This is the fixed foot of a palletizing robot; 400 are needed a year. Heights count from the floor, radii from the vertical turning axis. Eight M16 anchors stand at 243 and 184 mm from the centre, in all combinations. The reducer's fixed carrier, 200 mm across, sits at height 168 and takes twelve M10 screws from below on radius 80; a 50 mm cable tube passes through its middle. Also on radius 80, a dowel clocks the carrier at 45° and grease enters it from below at 225°, counted anticlockwise from the front, seen from above. Screw heads turn above it at height 176, out to radius 156. A 40 mm pin sweeps at radius 210, down to height 150, and must be stopped just past 160° each way by 20 mm high buffers, with up to 45 kN. A pin bent in a crash is drawn down out of its 52 mm deep socket, with the robot facing ahead, and renewed. An 8 mm pin, 200 mm behind the axis, sets the turning part to its zero. A connector box meets a face 286 mm behind the axis, with cables through a 150 x 56 mm window. Fitters must reach the cables inside with the foot bolted down. The robot tilts it with 3,050 N m, in any direction.

Tilted straight toward an anchor, the foot loads it with 3,050 x 0.305 / 0.372 = 2.5 kN, so stiffness matters more than strength at the feet. A hollow, ribbed shape in these numbers suits sand-cast iron with 7 mm walls.

A drum of 264 mm radius spreads the load to four 18 mm thick feet, each between two gussets. The deck is 20 mm thick under the carrier. Six webs inside and sixteen hollow ribs outside lead its load into the drum. The collar ends at 172 mm, 4 mm under the turning screw heads.

The drum's shoulder and ribs stay below the sweeping pin. Only one block at the rear, 46 mm wide, stands in its way. With a buffer on each side it stops the pin at 162.4°, and a rib under the block carries the blow. A notch in the drum's front, down to height 26, lets a bent pin out: it must drop 52 mm, and has 150 - 26 = 124 mm.

A 146 x 66 mm hand hole in one side gives access to the cables. Three notches in the rim let water drain.

The part in build123d (millimetres):

```python
"""Base."""

import math
from functools import cache
from build123d import *

DRAFT = 1.5
EDGE_BREAK = 0.5  # round the machined faces of castings
CLEAR = {3: 3.4, 4: 4.5, 5: 5.5, 6: 6.6, 8: 9, 10: 11}  # screw: clearance hole
TUBE_SCREW_IN = 11
COVER_SCREW_IN = 10
RING_CORD, RING_GROOVE = 2, (2.65, 1.55)  # O-rings: width and depth of the groove
RING_LEAD = 2
LEAD_ANGLE = 30
GREASE_PLUG, GREASE_SPARE, GREASE_WAY = (8, 1, 8), 3, 5  # DIN 906: thread, pitch, length; thread under its tip; bore of a passage
DRIVE_DOWEL = (8, 10)  # it clocks the reducer's carrier: diameter, depth of its hole there and of its slot here
PITCH = {3: 0.5, 4: 0.7, 5: 0.8, 6: 1, 8: 1.25, 10: 1.5, 16: 2}
DRUM_R, DRUM_TOP_R, DRUM_LOW, DRUM_TOP = 264, 254, 4, 120
COLLAR_R, COLLAR_LOW, COLLAR_TOP = 175, 143, 172
BASE_WALL = 7
BASE_HALF, FOOT_SIDE, FOOT_T, FOOT_DRAFT, GUSSET_T, GUSSET_BLEND = 280, 125, 18, 3, 9, 18
ANCHOR_D, ANCHOR_AT = 18, (243, 184)  # for M16 anchors
RIB_ANGLES = [side * (23 + 15 * k) for k in range(8) for side in (1, -1)]
NOTCH_X, NOTCH_HALF, NOTCH_FLOOR, NOTCH_BLEND, FOOT_BLEND = 178, 54, 26, 9, 6
DUCT_X, DUCT_HALF, DUCT_PAD = -286, 146, (120, 128)  # pad for the box: half width, top
DUCT_WINDOW = (150, 56, 68)
BOX_SCREWS = [(y, z) for y in (-105, 105) for z in (38, 98)]
DECK_LOW, DECK_R, CARRIER_SEAT = 148, 100, 168
DECK_TAPER_R = 126  # the deck's thick middle runs out this far, to where the ribs are deep
COVER_Z = 12
COVER_BOSS = (238, 4, 45)
SERVICE_BAY = (98, 268, 112)
SERVICE_WINDOW = (146, 66)
SERVICE_Z = 62
SERVICE_SCREWS = [(x, y) for x in (-81, 81) for y in (-34, 34)]
STOP_BLOCK = (-201, 44, 46, 188)
STOP_Z = 170
STOP_FACE = STOP_BLOCK[2] / 2 + (STOP_BLOCK[3] - STOP_Z) * math.tan(math.radians(DRAFT))
STOP_RIB = (14, 110, 100)  # under the block: thickness, half length, lowest height
BUFFER_THREAD = 8
BUFFER_STUD = 13
COLLAR_PADS, COLLAR_PAD_R, COLLAR_PAD_W, COLLAR_PAD_Z = (225, 348), 183, 20, 158  # the first holds the waist's grease inlet
WAIST_CARRIER_D = 200
WAIST_CARRIER_BOLTS = (80, 12, 0)
TUBE_D = 50
TUBE_BOLTS = (34, 4, 45)
WAIST_PLUG = (12, 1.5, 10)  # its passage is too long for a smaller drill
WAIST_GREASE_IN = (WAIST_CARRIER_BOLTS[0], 1, COLLAR_PADS[0])
WAIST_GREASE_RING = 8
GREASE_RING_D = WAIST_GREASE_RING + 2 * RING_CORD + 1  # the recess of the O-ring between base and carrier
WAIST_DOWEL, WAIST_SLOT_L = (WAIST_CARRIER_BOLTS[0], 1, 45), 10  # the dowel stands in a radial slot of the base, so that the pilot alone centres the carrier
ZERO_D = 8
WAIST_ZERO = (-200, 0)


def circle_of(bolts):
    """The places of a bolt circle (radius, count, first angle)."""
    r, count, first = bolts
    return [(r * math.cos(math.radians(first + 360 * k / count)), r * math.sin(math.radians(first + 360 * k / count))) for k in range(count)]


def outline(points):
    """A face through (x, y) or (x, y, corner radius)."""
    with BuildSketch() as sketch:
        turn = sum(a[0] * b[1] - b[0] * a[1] for a, b in zip(points, points[1:] + points[:1]))
        Polygon(*[p[:2] for p in points[::1 if turn > 0 else -1]], align=None)
        for p in points:
            if len(p) > 2 and p[2]:
                fillet(sketch.vertices().sort_by_distance((p[0], p[1], 0))[0], p[2])
    return sketch.sketch


def slot_face(length, width, x=0, y=0, angle=0):
    with BuildSketch() as sketch:
        with Locations((x, y)):
            SlotOverall(length, width, rotation=angle)
    return sketch.sketch


def block_face(x0, x1, y0, y1, r=0):
    return outline([(x0, y0, r), (x1, y0, r), (x1, y1, r), (x0, y1, r)])


def centred_face(length, width, r=0):
    return block_face(-length / 2, length / 2, -width / 2, width / 2, r)


def prism(face, z0, z1, draft=DRAFT, edge=0, at=Plane.XY):
    """The face, at its size on z0, drawn to z1 with draft; edge rounds the far rim."""
    with BuildPart() as part:
        extrude(face.moved(Pos(0, 0, z0)), amount=abs(z1 - z0), dir=(0, 0, math.copysign(1, z1 - z0)), taper=draft)
        if edge:
            fillet(part.faces().sort_by(Axis.Z)[-1 if z1 > z0 else 0].edges(), edge)
    return at.location * part.part


def round_body(points, x=0, y=0):
    """A cast body of revolution about Z through (r, z) or (r, z, corner radius)."""
    with BuildPart() as part:
        revolve(Plane.XZ * outline(points), Axis.Z)
    return Pos(x, y) * part.part


def boss(r, z0, z1, x=0, y=0, edge=0, draft=DRAFT):
    """A round boss of radius r at z0, with draft toward z1."""
    return round_body([(0, z0), (r, z0), (r - abs(z1 - z0) * math.tan(math.radians(draft)), z1, edge), (0, z1)], x, y)


def bores(d, z0, z1, places=((0, 0),), at=Plane.XY):
    """Cylinders from z0 to z1, one at each place."""
    return [Solid.make_cylinder(d / 2, abs(z1 - z0), Plane((x, y, min(z0, z1)))).moved(at.location) for x, y in places]


def lead_in(d, z, way, places=((0, 0),), size=0.5, at=Plane.XY):
    """The chamfer at the mouth of a bore that runs from z along way."""
    return [Solid.make_cone(d / 2 + size, d / 2 - size, 2 * size, Plane((x, y, z), z_dir=(0, 0, way))).moved(at.location) for x, y in places]


def land(face, z, way, at=Plane.XY):
    """A machined face at the height z that looks along way: its outline, and its normal."""
    return face.face().outer_wire().moved(at.location * Pos(0, 0, z)), at.z_dir * way


def round_land(r, z, way, x=0, y=0, at=Plane.XY):
    return land(Face(Wire.make_circle(r, Plane((x, y, 0)))), z, way, at)


def edge_breaks(lands):
    """The chamfers round machined faces."""
    rings = []
    for rim, normal in lands:
        at = Plane(rim @ 0, z_dir=Face(rim).normal_at())
        wide, up = Face(at.to_local_coords(rim).offset_2d(EDGE_BREAK)), EDGE_BREAK * at.z_dir.dot(normal)
        rings.append(prism(wide, -1.5 * up, up, 0, at=at) - prism(wide, -2 * up, 2 * up, 45, at=at))
    return rings


def lead_r(d, length):
    """The radius at the mouth of a lead-in for rubber."""
    return d / 2 + length * math.tan(math.radians(LEAD_ANGLE))


def seal_lead_in(d, z, way, length=RING_LEAD, places=((0, 0),), at=Plane.XY):
    """The long chamfer of a bore that an O-ring or a lip seal enters."""
    return [Solid.make_cone(lead_r(d, length), lead_r(d, -1), length + 1, Plane((x, y, z), z_dir=(0, 0, way))).moved(at.location) for x, y in places]


def grease_port(mouth, depth, plug=GREASE_PLUG):
    """The thread of a grease plug, drilled on to that depth behind the plane of its mouth."""
    d, pitch, length = plug
    core, thread = (d - pitch) / 2, -length - GREASE_SPARE
    return [mouth.location * round_body([(0, 1), (d / 2, 1), (d / 2, thread), (core, thread), (core, -depth), (0, -depth - core * math.tan(math.radians(31)))])]


def tap_depth(d, engaged):
    """How deep the thread and the tap drill go under a screw that enters so far."""
    return engaged + 2 * PITCH[d], engaged + 4 * PITCH[d]


def tapped(d, z, way, engaged, places=((0, 0),), at=Plane.XY):
    """Blind threads from the face z along way, with the tap drill's hole and point under them."""
    thread, drilled = tap_depth(d, engaged)
    core = (d - PITCH[d]) / 2
    hole = round_body([(0, 0), (d / 2, 0), (d / 2, thread), (core, thread), (core, drilled), (0, drilled + core * math.tan(math.radians(20)))])
    return [hole.moved(at.location * Plane((x, y, z), z_dir=(0, 0, way)).location) for x, y in places]


def cut(*tools):
    """Gathers the cutters of one feature."""
    return [solid for tool in tools for solid in (tool if isinstance(tool, list) else [tool])]


ACROSS = Plane.YZ  # sections across X


def radial(angle, z, r=0):
    """A plane whose normal points outward at that angle and height, r from the axis."""
    return Plane((0, 0, z), x_dir=(0, 0, 1), z_dir=(math.cos(math.radians(angle)), math.sin(math.radians(angle)), 0)).offset(r)


FOOT_R = (2 * BASE_HALF - FOOT_SIDE) / math.sqrt(2)  # along the diagonal, to the foot's side corners
FOOT_HALF = FOOT_SIDE / math.sqrt(2)
ANCHORS = [(sx * x, sy * y) for x, y in (ANCHOR_AT, ANCHOR_AT[::-1]) for sx in (1, -1) for sy in (1, -1)]


def base_notch(grow=0):
    return prism(block_face(NOTCH_X - grow, DRUM_R + 60, -NOTCH_HALF - grow, NOTCH_HALF + grow, 18 + grow), COLLAR_TOP, NOTCH_FLOOR - grow, 2,
                 NOTCH_BLEND + grow)


def service_bay(wall=0):
    half, face, top = SERVICE_BAY
    return prism(block_face(wall - half, half - wall, COLLAR_R, face - wall, 6 - wall / 4), DRUM_LOW + 1.5 * wall, top - wall, edge=3 - 3 * bool(wall))


SERVICE_FACE = Plane(Pos(0, SERVICE_BAY[1] - (SERVICE_Z - DRUM_LOW) * math.tan(math.radians(DRAFT)), SERVICE_Z) * Rot(DRAFT - 90, 0, 0))


def duct_pad_face():
    half, top = DUCT_PAD
    return outline([(-half - 3, DRUM_LOW), (half + 3, DRUM_LOW), (half, top, 8), (-half, top, 8)])


def sole_face(inset=0):
    """The outline of a foot, along its diagonal."""
    half, corner, tip = FOOT_HALF - inset, FOOT_R - inset * (math.sqrt(2) - 1), FOOT_R + FOOT_HALF - inset * math.sqrt(2)
    return outline([(225, -half), (corner, -half, 8 - inset), (tip, 0, 10 - inset), (corner, half, 8 - inset), (225, half)])


def gusset_blend(way):
    """The rounded corner between the drum and one side of a foot."""
    sections = []
    for z, r, half in ((DRUM_LOW, DRUM_R - 0.5, FOOT_HALF - 1.3), (DRUM_TOP - 6, DRUM_TOP_R, FOOT_HALF - 4.2)):
        corner, beyond = ((math.sqrt(r * r - y * y), way * y) for y in (half, half + GUSSET_BLEND))
        ahead, inside = corner[0] + GUSSET_BLEND, way * (half - 3)
        sections.append(Pos(0, 0, z) * outline([(ahead, inside), (ahead, corner[1]), (*corner, GUSSET_BLEND), beyond, (beyond[0], inside)]))
    return Solid.make_loft([face.wire() for face in sections], True)


def drum_ribs(wall=0):
    """The radial ribs on the shoulder of the drum; with wall, the hollows under them."""
    inner, outer = COLLAR_R + 8 + wall, DRUM_TOP_R - 4 - wall
    rib = prism(outline([(inner, wall - 12), (outer, wall - 17, 3), (outer, 17 - wall, 3), (inner, 12 - wall)]), DRUM_TOP - 5 - wall, COLLAR_LOW + 5, 4)
    rib = rib.split(Plane((DRUM_TOP_R, 0, DRUM_TOP + 9), z_dir=(math.sin(math.radians(10)), 0, math.cos(math.radians(10)))).offset(-wall), Keep.BOTTOM)
    return [Rot(0, 0, angle) * rib for angle in RIB_ANGLES]


@cache
def base_skin():
    with BuildPart() as part:
        add(round_body([(0, DRUM_LOW), (DRUM_R, DRUM_LOW), (DRUM_TOP_R, DRUM_TOP, 6), (COLLAR_R + 1, COLLAR_LOW, 4), (COLLAR_R, COLLAR_TOP), (0, COLLAR_TOP)]))
        add(drum_ribs())
        # four feet, each between two gussets
        sole = sole_face()
        slope = Plane((FOOT_R - 3, 0, FOOT_T), x_dir=(0, 1, 0), z_dir=(math.cos(math.radians(19)), 0, math.sin(math.radians(19))))
        cheeks = prism(block_face(220, FOOT_R - 2, 1 - FOOT_HALF, FOOT_HALF - 1), FOOT_T - 6, DRUM_TOP - 3).split(slope, Keep.BOTTOM)
        cheeks -= prism(block_face(DRUM_R - 4, FOOT_R + 60, GUSSET_T + 1 - FOOT_HALF, FOOT_HALF - GUSSET_T - 1, 10), DRUM_TOP, FOOT_T - 0.5, edge=FOOT_BLEND)
        with PolarLocations(0, 4, 45):
            add(prism(sole, DRUM_LOW, FOOT_T, FOOT_DRAFT, edge=3))
            add(prism(sole, DRUM_LOW, 0, FOOT_DRAFT))
            add([cheeks, gusset_blend(1), gusset_blend(-1)])
        # duct to the connector box, and the block that the stop pin meets
        add(prism(block_face(DUCT_X + 3, -150, -DUCT_HALF, DUCT_HALF, 12), DRUM_LOW, DRUM_TOP + 2, edge=5))
        add(prism(duct_pad_face(), DUCT_X, DUCT_X + 12, 0, at=ACROSS))
        add(service_bay())
        x, length, width, top = STOP_BLOCK
        add(prism(block_face(x - length / 2, x + length / 2, -width / 2, width / 2, 4), top, DRUM_TOP, -DRAFT))
        add(prism(block_face(x, 10 - COLLAR_R, 1 - width / 2, width / 2 - 1), COLLAR_TOP - 4, DRUM_TOP + 15, -DRAFT))
        with Locations([Rot(0, 0, angle) for angle in COLLAR_PADS]):
            add(prism(block_face(COLLAR_R - 5, COLLAR_PAD_R, -COLLAR_PAD_W / 2, COLLAR_PAD_W / 2, 2), COLLAR_TOP - 4, COLLAR_LOW - 6, -DRAFT))
        add(base_notch(), mode=Mode.SUBTRACT)
    return part.part


def base_mouth():
    """The open underside."""
    return boss(DRUM_R - BASE_WALL, DRUM_LOW, -30) + prism(block_face(DUCT_X + 14, -160, BASE_WALL - DUCT_HALF, DUCT_HALF - BASE_WALL, 6), DRUM_LOW, -30)


@cache
def base_room():
    """The hollow under the drum."""
    w = BASE_WALL
    with BuildPart() as room:
        add(round_body([(0, DRUM_LOW), (DRUM_R - w, DRUM_LOW), (DRUM_TOP_R - w, DRUM_TOP - w, 6), (COLLAR_R - w, COLLAR_LOW - w, 8),
                        (COLLAR_R - w - 1, COLLAR_TOP - 10, 5),
                        (DECK_TAPER_R, COLLAR_TOP - 10, 5), (DECK_R + 4, DECK_LOW), (0, DECK_LOW)]))
        add(prism(block_face(DUCT_X + 14, -160, w - DUCT_HALF, DUCT_HALF - w, 6), DRUM_LOW, DRUM_TOP + 2 - w, edge=4))
        add([base_mouth(), service_bay(w + 1), *drum_ribs(w)])
        add(base_notch(w), mode=Mode.SUBTRACT)
        # webs from the deck to the feet and to the drum's two sides, and bosses for the floor cover's screws
        for angles, low in (((45, 135, 225, 270, 315), 50), ((90,), SERVICE_BAY[2] - 12)):
            web = prism(outline([(DECK_R + 2, DECK_LOW + 2), (DRUM_R, low), (DRUM_R, 190), (DECK_R + 2, 190)]), -w / 2, w / 2, 0, at=Plane.XZ)
            with Locations([Rot(0, 0, angle) for angle in angles]):
                add(web, mode=Mode.SUBTRACT)
        # a rib under the stop block, and one round the grease passage
        thick, half, low = STOP_RIB
        rib = outline([(-half, DRUM_TOP - 8), (-half / 3, low, 60), (half / 3, low, 60), (half, DRUM_TOP - 8), (half, COLLAR_TOP), (-half, COLLAR_TOP)])
        add(prism(rib, STOP_BLOCK[0] - thick / 2, STOP_BLOCK[0] + thick / 2, 0, at=ACROSS), mode=Mode.SUBTRACT)
        add(Rot(0, 0, COLLAR_PADS[0]) * prism(block_face(DECK_R + 2, COLLAR_R, -11, 11), DECK_LOW + 0.5, COLLAR_TOP, 0), mode=Mode.SUBTRACT)
        with PolarLocations(COVER_BOSS[0], *COVER_BOSS[1:]):
            add(prism(block_face(-9, 30, -9, 9, 8), COVER_Z, COVER_Z + 22, 0), mode=Mode.SUBTRACT)
    return room.part


def base_openings():
    """The window to the connector box, the hand hole, and three drain notches in the rim."""
    width, height, middle = DUCT_WINDOW
    window = prism(block_face(-width / 2, width / 2, middle - height / 2, middle + height / 2, 15), DUCT_X - 10, DUCT_X + 30, 0, at=ACROSS)
    hand_hole = prism(centred_face(*SERVICE_WINDOW, 20), -BASE_WALL - 4, 4, 0, at=SERVICE_FACE)
    return [window, hand_hole, *(Rot(0, 0, angle) * prism(block_face(DRUM_R - 15, DRUM_R + 15, -5, 5), 0, DRUM_LOW + 4, 0) for angle in (-90, 0, 90))]


COLLAR_PORT, COLLAR_PORT_L = radial(COLLAR_PADS[0], COLLAR_PAD_Z, COLLAR_PAD_R + 0.25), COLLAR_PAD_R - WAIST_GREASE_IN[0] + 1
STOP_SEATS = [Plane((STOP_BLOCK[0], way * STOP_FACE, STOP_Z), z_dir=(0, way, math.tan(math.radians(DRAFT)))) for way in (1, -1)]
ZERO_L = 10  # depth of a blind hole for the zero pin


def collar_land():
    return round_land(COLLAR_R, COLLAR_TOP, 1)


def stop_block_gap():
    """Here the stop block stands close to the collar's edge, and leaves no room for a cutter."""
    x, length, width, top = STOP_BLOCK
    return prism(block_face(x, x + length, -width / 2 - 5, width / 2 + 5), COLLAR_LOW, top, 0)


def dowel_slot_face():
    return slot_face(WAIST_SLOT_L, DRIVE_DOWEL[0], *circle_of(WAIST_DOWEL)[0], WAIST_DOWEL[2])


with BuildPart() as part:
    add(base_skin())
    add(cut(base_room(), base_openings()), mode=Mode.SUBTRACT)
    add(cut(bores(ANCHOR_D, -1, FOOT_T + 1, ANCHORS), lead_in(ANCHOR_D, FOOT_T, -1, ANCHORS, EDGE_BREAK)), mode=Mode.SUBTRACT)
    chamfer(part.faces().group_by(Axis.Z)[0].edges(), EDGE_BREAK)
    add(edge_breaks([collar_land()])[0] - stop_block_gap(), mode=Mode.SUBTRACT)
    # seat of the waist reducer's carrier and of the cable tube
    add(cut(bores(WAIST_CARRIER_D, CARRIER_SEAT, COLLAR_TOP + 1), lead_in(WAIST_CARRIER_D, COLLAR_TOP, -1)), mode=Mode.SUBTRACT)
    add(cut(bores(TUBE_D, DECK_LOW - 1, COLLAR_TOP), bores(CLEAR[10], DECK_LOW - 1, COLLAR_TOP, circle_of(WAIST_CARRIER_BOLTS))), mode=Mode.SUBTRACT)
    add(cut(seal_lead_in(TUBE_D, DECK_LOW, 1), tapped(5, DECK_LOW, 1, TUBE_SCREW_IN, circle_of(TUBE_BOLTS)),
            tapped(5, COVER_Z, 1, COVER_SCREW_IN, circle_of(COVER_BOSS))), mode=Mode.SUBTRACT)
    add(cut(bores(5, DUCT_X - 1, DUCT_X + 20, BOX_SCREWS, ACROSS), bores(5, 1, -BASE_WALL - 2, SERVICE_SCREWS, SERVICE_FACE)), mode=Mode.SUBTRACT)
    add(cut(*[tapped(BUFFER_THREAD, 0, -1, BUFFER_STUD, at=seat) for seat in STOP_SEATS]), mode=Mode.SUBTRACT)
    add(cut(prism(dowel_slot_face(), CARRIER_SEAT - DRIVE_DOWEL[1], COLLAR_TOP, 0),
            bores(ZERO_D, STOP_BLOCK[3] - ZERO_L, STOP_BLOCK[3] + 1, [WAIST_ZERO])), mode=Mode.SUBTRACT)
    inlet = circle_of(WAIST_GREASE_IN)
    add(cut(grease_port(COLLAR_PORT, COLLAR_PORT_L, WAIST_PLUG), bores(GREASE_WAY, COLLAR_PAD_Z, COLLAR_TOP, inlet),
            bores(GREASE_RING_D, CARRIER_SEAT - RING_GROOVE[1], COLLAR_TOP, inlet)), mode=Mode.SUBTRACT)

result = part.part
```
